Inside a robot's wrist, a rectangular tube houses two motors, and a gear case is screwed on below it. This piece joins tube and case. The datum is the axis of the first motor.

- Motors: 32 mm diameter, at x 0 and x −36, standing through the piece.
- Tube, welded on top: 80 × 40 mm outside with 2 mm walls, centred at x −18, the long side along x.
- Case and motor plate below: 94 × 72 mm with 20 mm corners, centred at x −16.
- Four M4 cap screws, driven from the tube's side, at x −40 and 4, y ±30.5.
- The gripper and its load put up to 40 N m of bending on the joint, in any direction.
- The joint is opened to replace a motor.
- Rain. 30 a year.

Everything here is flat, so it is a laser-cut plate of 6061, which welds to the tube. I follow the outline of the case, 94 × 72 mm, so that no step collects dirt.

One slot, 34 mm wide and 70 mm long, passes both motors with 1 mm around them. Two separate holes would leave a web only 2 mm wide. The slot stays inside the tube's bore, so the tube's wall stands on solid plate all round.

Thickness comes from the screws. Across their 44 mm spacing, 40 N m pulls with 455 N on each, and across the 61 mm with 328 N. Askew is worst: one screw then takes √(455² + 328²) = 560 N. They sit 10.5 mm outside the tube's wall, so a 20 mm wide strip of 6 mm plate sees about 49 MPa, acceptable beside a weld. Their 4.5 mm holes are clearance holes, drilled after cutting. The 7 mm between tube and screw heads leaves room for the weld.

Laid bare on the motor plate, this one would let rain in to the motors, which stand just inside the joint, and the weld may bow it a little. So it is screwed down on a 3 mm bead of sealant, laid all round the slot and inside the screws, where the land is at least 10 mm wide. A blade parts the bead when a motor is replaced, and a new one is laid.

The model, in CadQuery:

```python
"""Wrist flange."""

import cadquery as cq

CLEAR = {3: 3.4, 4: 4.5, 5: 5.5, 6: 6.6, 8: 9, 16: 17}
WRIST_FLANGE_T = 6
ROLL_MODULE, ROLL_TEETH, ROLL_PINION_TEETH = 1, 48, 24
ROLL_CENTRES = ROLL_MODULE * (ROLL_TEETH + ROLL_PINION_TEETH) / 2
WRIST_MID, WRIST_PLAN = -ROLL_CENTRES / 2, (94, 72, 20)
WRIST_SCREWS = [(WRIST_MID + x, y) for x in (-22, 22) for y in (-30.5, 30.5)]
SMALL_MOTOR_D = 32

length, width, corner = WRIST_PLAN
slot_width = SMALL_MOTOR_D + 2

# screwed down on a bead of sealant, round the slot and inside the screws
flange = (
    cq.Workplane("XY")
    .center(WRIST_MID + 2, 0)
    .rect(length, width)
    .extrude(WRIST_FLANGE_T)
    .edges("|Z")
    .fillet(corner)
)
slot = (
    cq.Workplane("XY")
    .center(WRIST_MID, 0)
    .slot2D(ROLL_CENTRES + slot_width, slot_width)
    .extrude(WRIST_FLANGE_T)
)
screws = (
    cq.Workplane("XY")
    .pushPoints(WRIST_SCREWS)
    .circle(CLEAR[4] / 2)
    .extrude(WRIST_FLANGE_T)
)

result = flange.cut(slot).cut(screws)
```
